This fitting takes clean, dry reference gas through the wall of a pressure gauge. The datum is the outer face of the plate that holds it.

- The plate is 4 mm thick. Its opening is 17.3 mm across, with two flats 14.9 mm apart. Around its outer face is a 35 mm window in 1.5 mm sheet. Three M4 pan-head screws on a 45 mm circle hold the plate to the sheet; with their washers they stand 3.9 mm off it.
- Outside, the customer welds or clamps a 12.7 mm tube with a 10.2 mm bore, 31.5 mm from the datum.
- Inside, a 1/4 inch metal-gasket face seal closes 26.6 mm from the datum on a 7.85 mm circle. Its 9/16-18 nut reaches back to 14.9 mm from the datum.
- A 9/16-18 jam nut, 6 mm thick, bears on the plate's inner face.
- The fitting goes in from outside and must not turn as the seal is tightened.
- It sees vacuum and up to 2.75 bar gauge, and may not outgas. The pipe may push 200 N sideways at its end.
- Quantity: 600 a year.

One piece of 316L runs from weld end to face seal, so there is no joint inside it to leak. The steel welds to ordinary gas tube and needs no coating. It is turned, its two flats are milled and the sealing bead is polished.

The hexagon seats on the plate. It is 5 mm thick, so 3.5 mm stands clear of the sheet. The plate's screw heads leave 45 - 8 = 37 mm between them, too little for the head of an open spanner, which is about 44 mm wide. A tubular 13/16 inch spanner fits, put over the tube before the pipe is joined. Behind the hexagon a pilot with flats 14.6 mm apart keys into the plate. The pilot is only 2.5 mm long, so the jam nut clamps the plate and not the pilot. One thread serves both nuts, with a 12.2 mm relief at its root that lets the jam nut run home.

The 10.2 mm bore stops 4.5 mm outside the datum and narrows to 4.6 mm. Carried on, it would leave 1 mm of wall at the relief and no metal under the bead.

At the hexagon the tube bears 200 × 26.5 / 117 mm³ = 45 MPa.

The part in CadQuery (millimetres):

```python
"""Pr port. Bulkhead fitting: 1/2 inch weld end outside, 1/4 male face seal inside. The hexagon seats on z = 0."""

from math import cos, radians, tan
import cadquery as cq

BOX = 152.4
SHEET = 1.5
INSIDE = BOX / 2 - SHEET
TUBE_D = 12.7
TUBE_BORE = 10.2
PR_OUT = 30
EDGE = 0.3
PLATE_T = 4
HEX_AF = 25.4 * 13 / 16
HEX_T = 5
PILOT_D = 16.5
PILOT_AF = 14.6
PILOT_L = 2.5
SEAL_M = 14.29
SEAL_BORE = 4.6
NOSE_D = 12.2
NOSE_L = 4.8
BEAD_D = 7.85
BEAD_H = 0.4
BEAD_W = 1.6
SEAL_T = 0.7
GLAND_L = 28
RELIEF_L, MOUTH_L = 2.5, 27
PR_TUBE_L = 27
BELLOWS_L = 23
CUFF_L = 2
FOIL_T = 0.125
GAP = 0.25
CUP_H = 9
PR_SOCKET = 2.5
SEAT_H = 4
RING_T = 1
DISC_T = 5
WAVE_H = 2.2
COVER_H = 9.5
SPIGOT_H = 1.5
DISC_H = SEAT_H + DISC_T
HOUSING_H = GAP + DISC_H + RING_T + WAVE_H + SPIGOT_H
CAP_T = 8
FOAM_T = 6
X_BASE = INSIDE - PLATE_T - FOAM_T
X_CUP = X_BASE - CAP_T
X_FOIL = X_CUP - CUP_H
X_HOUSING = X_FOIL - FOIL_T
X_COVER = X_HOUSING - HOUSING_H
X_BACK = X_COVER - COVER_H
X_BELLOWS = X_BACK + PR_SOCKET - PR_TUBE_L + CUFF_L
X_BEAD = X_BELLOWS - BELLOWS_L + CUFF_L - GLAND_L
STUB_L, SHANK_L = PR_OUT + SHEET, INSIDE + X_BEAD - SEAL_T  # either side of the hexagon's seat

face, lead, neck = SHANK_L - BEAD_H, (SEAL_M - NOSE_D) / 2, PILOT_L + RELIEF_L

stub = cq.Workplane("XY").circle(TUBE_D / 2).extrude(-STUB_L).faces("<Z").chamfer(EDGE)
hexagon = cq.Workplane("XY").polygon(6, HEX_AF / cos(radians(30))).extrude(-HEX_T)
pilot = (
    cq.Workplane("XY")
    .circle(PILOT_D / 2)
    .extrude(PILOT_L)
    .intersect(cq.Workplane("XY").box(HEX_AF, PILOT_AF, PILOT_L, centered=(True, True, False)))
)

# relief, thread, nose and sealing bead
shank = (
    cq.Workplane("XZ")
    .polyline([
        ((BEAD_D - BEAD_W) / 2, face), (0, face), (0, 0), (NOSE_D / 2, 0), (NOSE_D / 2, neck),
        (SEAL_M / 2, neck), (SEAL_M / 2, SHANK_L - NOSE_L - lead), (NOSE_D / 2, SHANK_L - NOSE_L),
        (NOSE_D / 2, face), ((BEAD_D + BEAD_W) / 2, face),
    ])
    .threePointArc((BEAD_D / 2, SHANK_L), ((BEAD_D - BEAD_W) / 2, face))
    .close()
    .revolve(360, (0, 0, 0), (0, 1, 0))
)

mouth = MOUTH_L - STUB_L
tube_bore = (
    cq.Workplane("XZ")
    .polyline([
        (0, -STUB_L), (TUBE_BORE / 2, -STUB_L), (TUBE_BORE / 2, mouth),
        (0, mouth + TUBE_BORE / 2 * tan(radians(20))),
    ])
    .close()
    .revolve(360, (0, 0, 0), (0, 1, 0))
)
seal_bore = cq.Workplane("XY", origin=(0, 0, -STUB_L)).circle(SEAL_BORE / 2).extrude(STUB_L + SHANK_L)

result = stub.union(hexagon).union(pilot).union(shank).cut(tube_bore).cut(seal_bore)
```
